This is the upper flange of a main box beam in a 5 t transfer cart; each cart has a left and a right beam, so 120 a year.

Datum: the beam's centre line and the cart's mid-length. Two webs, 20 thick, stand under the flange with their outer faces 100 either side. The deck is welded on top. The flange runs from the end channel at -1415 to a cross plate at +1085.

Removable deck covers end 112 inboard of the centre line and must rest on the flange. Their M10 screws come down 132 inboard, at -1065, -455, -345, +345, +455 and +715, and reach 15 below the deck plates. Guides for the battery tray, 10 thick, stand against the flange's underside from 335 to 345 either side of mid-length, under half of the screw holes at -345 and +345. The battery tray passes vertically 198 inboard. Its two connectors, 30 across, sit 145 inboard at +-45, about 105 below the flange, and are plugged by hand from above.

At +1020 the webs are only 90 high, and the beam carries 6.0 kN m.

Besides closing the beam, this flange is the ledge for the covers, so its width comes from them. At 340 it reaches 170 inboard: 58 mm of seat under the covers, 38 mm from screw to edge, and 28 mm of air to the battery tray.

It is plasma cut from 25 mm S355. That gives the M10 screws thread over their full 15 mm without nuts, which would be out of reach once a cover is on. The six holes are tapped after welding. At -345 and +345 the tap must stop within the plate, as a guide half covers the hole from below: 15 mm of full thread and a lead of four threads, 6 mm, take 21 of the 25 mm. At the shallow end, flange and webs together have a second moment of area of about 11.2 million mm⁴, and the flange's upper face sees 6.0 kN m x 30 mm / 11.2 million = 16 MPa.

The connectors would lie under the flange, so a notch 50 deep and 200 long, with 20 mm corner radii, lets a hand and the plugs through. Along the notch the cover keeps only 58 - 50 = 8 mm of seat. Turned over, the same plate fits the other beam.

The model, in CadQuery:

```python
"""Top flange."""

import cadquery as cq

SIDES = (-1, 1)  # left, right
HATCH_Y = 400
DRIVE_HATCH_L, CHARGER_HATCH_L = 720, 370  # flush covers over the brakes and the charger, at the ends of the battery's hatch
OPENING_NEAR, OPENING_FAR = -HATCH_Y - DRIVE_HATCH_L, HATCH_Y + CHARGER_HATCH_L
DRIVE_HATCH_Y, CHARGER_HATCH_Y = OPENING_NEAR + DRIVE_HATCH_L / 2, OPENING_FAR - CHARGER_HATCH_L / 2
HATCH_SCREW_X, HATCH_SCREW_IN = 418, 55  # from the cart's middle, and from a hatch's end
FRAME_Y = 1490
RAIL_W = 75
FLANGE_T = 25
PAD_T = 25
BEAM_X = 550
TOP_FLANGE_W = 340
SNIPE = 20
WHEELBASE = 2500
AXLE_Y = WHEELBASE / 2
PIVOT_GAP = FRAME_Y - RAIL_W - PAD_T - AXLE_Y
HAND_X = 430
HAND_L = 200


def pair(spacing, x=0, y=0):
    """Two points, one above the other."""
    return [(x, y + j * spacing / 2) for j in SIDES]


def hatch_screws(length, y=0):
    return [p for i in SIDES for p in pair(length - 2 * HATCH_SCREW_IN, i * HATCH_SCREW_X, y)]


DECK_SCREWS = hatch_screws(2 * HATCH_Y) + hatch_screws(DRIVE_HATCH_L, DRIVE_HATCH_Y) + hatch_screws(CHARGER_HATCH_L, CHARGER_HATCH_Y)
FLANGE_TAPS = [(x - BEAM_X, y) for x, y in DECK_SCREWS if x > 0]

hand_notch = (
    cq.Workplane("XY")
    .box(2 * (HAND_X - BEAM_X + TOP_FLANGE_W / 2), HAND_L, FLANGE_T, centered=(True, True, False))
    .edges("|Z")
    .fillet(SNIPE)
    .translate((-TOP_FLANGE_W / 2, 0, 0))
)

flange = (
    cq.Workplane("XY", origin=(0, RAIL_W - FRAME_Y, 0))
    .rect(TOP_FLANGE_W, FRAME_Y - RAIL_W + AXLE_Y - PIVOT_GAP - PAD_T, centered=(True, False))
    .extrude(FLANGE_T)
    .cut(hand_notch)
    .faces(">Z")
    .workplane(origin=(0, 0, 0))
    .pushPoints(FLANGE_TAPS)
    .hole(10)
)

result = flange
```
